A robot's forearm shaft rolls 300° either way and must then be stopped before its cables tear, by about 310°. A fixed lug can't do that, since the shaft passes it once in each direction. Find the part that goes between.

Distances run rearward from a shoulder on the shaft. Behind it the shaft is 120 mm across. A 20 mm pin stands out of it at 35 mm, to a radius of 74. In the housing a rib 30° wide reaches inward to a radius of 77, from 23 to 69 mm. The housing's wall is at radius 96 as far as 48 mm, and closes in beyond that. The pin is fitted after your part. The shaft then goes into the housing from the front, through an opening of radius 89.

The drive can push with 2.7 kN·m. Everything is wet with gear oil. One per robot, 3,000 a year.

A loose ring with a dog solves it. The pin takes the dog along until it meets the rib. The dog is about 30° wide, so with its draft it can travel about 299° between the rib's sides, and the pin about 311° between the dog's. Half the sum gives a stop at about 305° either way.

The ring is 24 mm wide and sits between shoulder and pin with 0.5 mm free at each side, so it needs no fastening. Its bore of 120.3 turns freely on the shaft. Its outside radius of 71 passes under the rib.

The dog's sides span radii 64 to 85, and so overlap both pin and rib. With its draft the dog grows to a radius of 87 at the front, which still passes the housing's opening with 2 mm to spare. It is 47 mm long, to reach past the pin. At peak it takes 2,700 / 0.069 = 39 kN from the pin, across a block some 39 mm wide.

Ductile iron is cast with the dog in one piece, then faced and bored.

The part in FreeCAD (millimetres):

```python
"""Stop ring."""

import math
import FreeCAD as App
import Part
from FreeCAD import Vector

STOCK = 3
LEAD_IN = 0.6
DOG_R = 85
DOG_ANGLE = 15
DOG_L = 47
STOP_RING_R = 71
STOP_RING_W = 24
WHEEL_BEARING_BORE = 120


def polar(r, angle):
    return r * math.cos(math.radians(angle)), r * math.sin(math.radians(angle))


def sector(r0, r1, a0, a1, r=6):
    """A piece of a ring between two angles from upright."""
    middle = r1 / math.cos(math.radians(a1 - a0) / 2)
    return [
        (*polar(r0, 90 - a0), r),
        (*polar(r0, 90 - a1), r),
        (*polar(r1, 90 - a1), r),
        (*polar(middle, 90 - (a0 + a1) / 2), 0.8 * r1),
        (*polar(r1, 90 - a0), r),
    ]


def outline(points, level):
    """A closed wire through corners (x, y, radius)."""
    places = [Vector(x, y, level) for x, y, r in points]
    runs = []
    for k, p in enumerate(places):
        r = points[k][2]
        a = (places[k - 1] - p).normalize()
        b = (places[(k + 1) % len(places)] - p).normalize()
        half = a.getAngle(b) / 2
        inward = (a + b).normalize()
        runs.append((
            p + a * (r / math.tan(half)),
            p + inward * (r / math.sin(half) - r),
            p + b * (r / math.tan(half)),
        ))
    edges = []
    for run, after in zip(runs, runs[1:] + runs[:1]):
        edges.append(Part.Arc(*run).toShape())
        edges.append(Part.LineSegment(run[2], after[0]).toShape())
    return Part.Wire(edges)


STOP_RING_BORE = WHEEL_BEARING_BORE + 0.3


def stop_ring_casting():
    """The dog lies on x; z runs rearward from the ring's front face, which is 0.5 behind the shaft's shoulder."""
    front = Vector(0, 0, -STOCK)
    ring = Part.makeCone(STOP_RING_R + 1, STOP_RING_R, STOP_RING_W + STOCK, front)
    dog = sector(64, DOG_R, 90 - DOG_ANGLE, 90 + DOG_ANGLE, 2)
    root = [(x + 1.2 * (1 if x > STOP_RING_R else -1), 1.08 * y, r) for x, y, r in dog]
    casting = ring.fuse(Part.makeLoft([outline(root, -STOCK), outline(dog, DOG_L)], True, False))
    return casting.cut(Part.makeCone(56, 57, STOP_RING_W + STOCK, front)).removeSplitter()


stop_ring = stop_ring_casting()

# Front face
stop_ring = stop_ring.cut(Part.makeCylinder(100, STOCK + 2, Vector(0, 0, -STOCK - 2)))

# Bore with its lead-in
stop_ring = stop_ring.cut(Part.makeCylinder(STOP_RING_BORE / 2, STOP_RING_W + 1))
stop_ring = stop_ring.cut(Part.makeCone(STOP_RING_BORE / 2 + LEAD_IN, STOP_RING_BORE / 2, LEAD_IN))

result = stop_ring.removeSplitter()
Part.show(result)
```
